Beside a belt conveyor's drive pulley, a free-turning roller presses the returning belt round the pulley for grip, and this part is the roller's shell. The belt is 406.4 mm wide, runs at 0.21 m/s with 900 N of tension and is turned by about 32 degrees, so it loads the roller with 2 × 900 × sin 16° = 500 N. Bought bearings plug its ends, with 57.54 mm press seats that narrow by 0.8 mm on the radius over the outermost 3 mm, flanges of 61.9 mm and inner races standing 4.5 mm out; the roller turns between plates 475.8 mm apart, a fixed guard edge lies 35.25 mm from its axis with an opening of 6.35 mm at most, and 300 a year are built for indoor use.

Here a plain length of steel tube does the work: 63.5 mm outside, 3 mm wall, S235, sawn and zinc plated. Its 57.5 mm bore gives the bearings a light press fit, and its outside leaves 3.5 mm to the guard edge, within the 6.35 mm allowed.

The length is 465.8 mm. With 4.5 mm of bearing race at each end, the roller then has 0.5 mm of play on each side between the plates.

Once the bearings are in, the last 3 mm of each end is rolled down to 61.9 mm. This neck grips the narrowing seat, so the bearings can't work out, and it ends level with their flanges. No welding or machining is needed.

Strength is ample. With the belt's load spread over 406 mm, bending at mid-length is 250 N × 125 mm / 8240 mm³ = 4 MPa.

CAD program (CadQuery, mm):

```python
"""Snub tube."""

import cadquery as cq

GA10 = 3.42
HALF = 241.3  # 19 in between frames
RACE_OUT = 4.5
END_PLAY = 0.5
SWAGE, SWAGE_LENGTH = 0.8, 3  # the tube's ends are rolled down into a neck on each cup
TUBE_LENGTH = 2 * (HALF - END_PLAY - RACE_OUT)
SNUB_D = 63.5
SNUB_WALL = 3
SNUB_TUBE_LENGTH = TUBE_LENGTH - 2 * GA10

d = SNUB_D
wall = SNUB_WALL
length = SNUB_TUBE_LENGTH

skin = [(d / 2 - SWAGE, -length / 2), (d / 2, SWAGE_LENGTH - length / 2), (d / 2, length / 2 - SWAGE_LENGTH), (d / 2 - SWAGE, length / 2)]

result = (
    cq.Workplane("XZ")
    .polyline(skin + [(r - wall, z) for r, z in skin[::-1]])
    .close()
    .revolve(360, (0, 0, 0), (0, 1, 0))
)
```
